- Purpose: a low fore-and-aft bar on each side of a helicopter frame. A cross bar between the two carries the silencer and steadies the payload rack.
- Datum: the axis of the front hanger. The rear hanger is 300 mm behind it. Both are 25 mm square steel tubes that come down onto the bar's top.
- The cross bar, also 25 mm square, butts against the inner side 205 mm behind the datum.
- Design load there: 1.2 kN up or down, from a 5 g landing combined with a swinging 200 kg payload.
- Permanent joints, heat from the silencer, rain and stones.
- 100 needed each year.

Treated as a beam on its two hangers, the bar sees 1,200 × 205 × 95 / 300 = 78 N m under the cross bar. In 25 mm square tube with a 1.5 mm wall that is 80 MPa, less than a quarter of what S355 yields at. The section is also as wide as the cross bar. Only 19 mm of each face is flat between the 3 mm corners, so the cross bar's top and bottom walls meet the curves, as do the hangers' side walls, and the weld must fill the grooves there.

I make it 325 mm long: 300 between the hangers and half a tube width beyond each. The ends then finish flush with the hangers' outer faces, and neither hanger overhangs an end. It is sawn square from stock tube. No drilling is needed, because everything that meets it is welded on.

CAD program (FreeCAD, mm):

```python
"""Sub bar. It runs aft along z from its front end, with y up; the front hanger's axis is at z = 12.5."""

import FreeCAD as App
import Part
from FreeCAD import Vector

TUBE = (25, 1.5, 3)
DROP_Y = (-110, 190)


def rounded_bar(side, length, corner):
    """A square bar along z from 0, with its long edges rounded."""
    bar = Part.makeBox(side, side, length, Vector(-side / 2, -side / 2, 0))
    return bar.makeFillet(corner, [e for e in bar.Edges if e.BoundBox.ZLength > length / 2])


def square_tube(size, length):
    """Along z from 0."""
    side, wall, corner = size
    outer = rounded_bar(side, length, corner)
    inner = rounded_bar(side - 2 * wall, length, corner - wall)
    return outer.cut(inner)


length = DROP_Y[1] - DROP_Y[0] + TUBE[0]

result = square_tube(TUBE, length)
Part.show(result)
```
